- Landing leg of a 36 kg cargo drone that stands on four; it must come off by hand for transport.
- Datum: the underside of the leg's bracket, 374 mm above the ground. The leg runs down and outward from there, 24° from vertical.
- Bracket: two bores of 20.1 mm on the leg's axis, from 0 to 7 mm and from 26 to 35 mm above the datum. The upper one is blind.
- A 3 mm pin crosses the upper bore 30.5 mm above the datum, square to the plane in which the leg leans.
- Foot: a bought rubber ferrule for 20 mm tube, 24 mm outside, with a 5 mm sole.
- Hard landing: 265 N straight up at the foot, 156 mm outward of the datum.
- Grass, mud and rain. 200 a year.

The bores and the ferrule ask for 20 mm stock, which leaves wall, length and alloy to settle. The worst section is where the leg leaves the bracket: 265 N × 156 mm = 41 N m. A 1.5 mm wall has a section modulus of 375 mm³, so the stress is 110 MPa. 6061-T6 yields at about 275 MPa, and anodised it stands wet grass.

Ordinary drawn tube, sawn to 435 mm, is all it takes: 35 mm inside the bracket and 400 mm below it. It weighs about 100 g.

The top butts against the blind bore, so the push of a landing bypasses the pin, which keeps the leg from dropping out in flight. Its 3.2 mm hole goes through both walls, 4.5 mm from the upper end. Bending has nearly died away there, so the hole costs no useful strength.

The part in build123d (millimetres):

```python
"""Leg tube. Its foot end is at z = 0 and z runs up the leg, so the bracket's underside, the datum, is at z = 400."""

from build123d import *

LEG_D = 20
LEG_WALL = 1.5
LEG_L = 435
SOCKET_Z = 26
SOCKET_DEEP = 9
LEG_PIN_D = 3
LEG_PIN_Z = 30.5
LEG_TOP = SOCKET_Z + SOCKET_DEEP


def facing(point, way):
    """The place of a hole that passes through point along way."""
    return Location(Plane(origin=point, z_dir=way))


def tube(d, bore, length):
    with BuildPart() as part:
        with BuildSketch():
            Circle(d / 2)
            Circle(bore / 2, mode=Mode.SUBTRACT)
        extrude(amount=length)
    return part.part


LEG_PIN_HOLE = LEG_PIN_D + 0.2

stock = tube(LEG_D, LEG_D - 2 * LEG_WALL, LEG_L)
with BuildPart() as part:
    add(stock)
    with Locations(facing((0, 0, LEG_L - LEG_TOP + LEG_PIN_Z), (0, 1, 0))):
        Hole(LEG_PIN_HOLE / 2)

result = part.part
```
